Design the finger of a three-finger gripper for a rover that picks up objects of 10 to 60 mm, most of them about 50. Take its pivot as zero, with u pointing away from the hand's axis, which lies at u = -27, and v forward. The finger turns on a 3 mm pin in a slot 8.4 mm wide, and opens by 21.5 degrees. A floor lies 6 mm behind the pivot. Two links, 8.4 mm apart, pull on a second 3 mm pin at u = -9, v = 50.5 when the hand is shut, with up to 430 N. The finger carries a rubber pad, 32 x 8 x 2 mm, whose far end is at v = 99 and which presses with up to 170 N. Sand will get into the joints. Three are made a year.

Sideways the slot and the links decide: 8 mm plate leaves 0.2 mm on each side. Both pin holes are reamed to 3.05 in the same set-up as the outline, so the three fingers close alike.

The pad's seat leans 12 degrees towards the axis. When the finger has opened by 12 degrees the pads stand parallel, and there they span about 50 mm, the usual object. Shut, the tips leave a circle of 7 mm, small enough for a 10 mm rod.

The outline is a triangle, broadest near the link's pin, where the bending is greatest. Two triangular windows lighten it and leave ribs of at least 4 mm. Beside the upper window, 170 N x 26 mm over ribs 20 mm apart gives about 220 N in a rib, or 7 MPa. The windows' corners have a 2.1 mm radius for a 4 mm cutter.

The heel is rounded to about 5 mm round the pivot, which clears the floor by 0.9. 6061 is ample for these loads.

The model, in CadQuery:

```python
"""Finger."""

import math
import cadquery as cq

FINGER_T = 8
PIN_D = 3
FINGER_PIN = (-9, 50.5)
PAD_TIP = (-21.5, 99)
PAD_LONG = 32
PAD_TILT = 12
PAD_WAY = cq.Vector(math.sin(math.radians(PAD_TILT)), -math.cos(math.radians(PAD_TILT)))
PAD_HEEL = cq.Vector(*PAD_TIP) + PAD_WAY * (PAD_LONG + 2)
FINGER = [(-4, -6, 4.5), (6, -3.5, 4.5), (16.5, 53, 5), (-16.5, PAD_TIP[1], 1.5), (*PAD_TIP, 0), (PAD_HEEL.x, PAD_HEEL.y, 10), (-13.5, 52, 4)]
FINGER_WINDOWS = [[(-0.5, 10), (10.5, 50), (-6, 45)], [(9, 56), (-14.5, 87.5), (-8, 57.5)]]
FINGER_WINDOW_R = 2.1


def rounded_outline(points):
    """A polygon of (x, y, corner radius)."""
    corners = [(x, y) for x, y, _ in points]
    outline = cq.Sketch().polygon([*corners, corners[0]])
    for x, y, radius in points:
        if radius:
            outline = outline.vertices(cq.selectors.NearestToPointSelector((x, y, 0))).fillet(radius).reset()
    return outline


def plate(points):
    """A rounded outline, as thick as the finger."""
    return cq.Workplane("XY", origin=(0, 0, -FINGER_T / 2)).placeSketch(rounded_outline(points)).extrude(FINGER_T)


finger = plate(FINGER)
for window in FINGER_WINDOWS:
    finger = finger.cut(plate([(*p, FINGER_WINDOW_R) for p in window]))

finger = (
    finger.faces(">Z")
    .workplane(origin=(0, 0, 0))
    .pushPoints([(0, 0), FINGER_PIN])
    .hole(PIN_D + 0.05)
)

result = finger
```
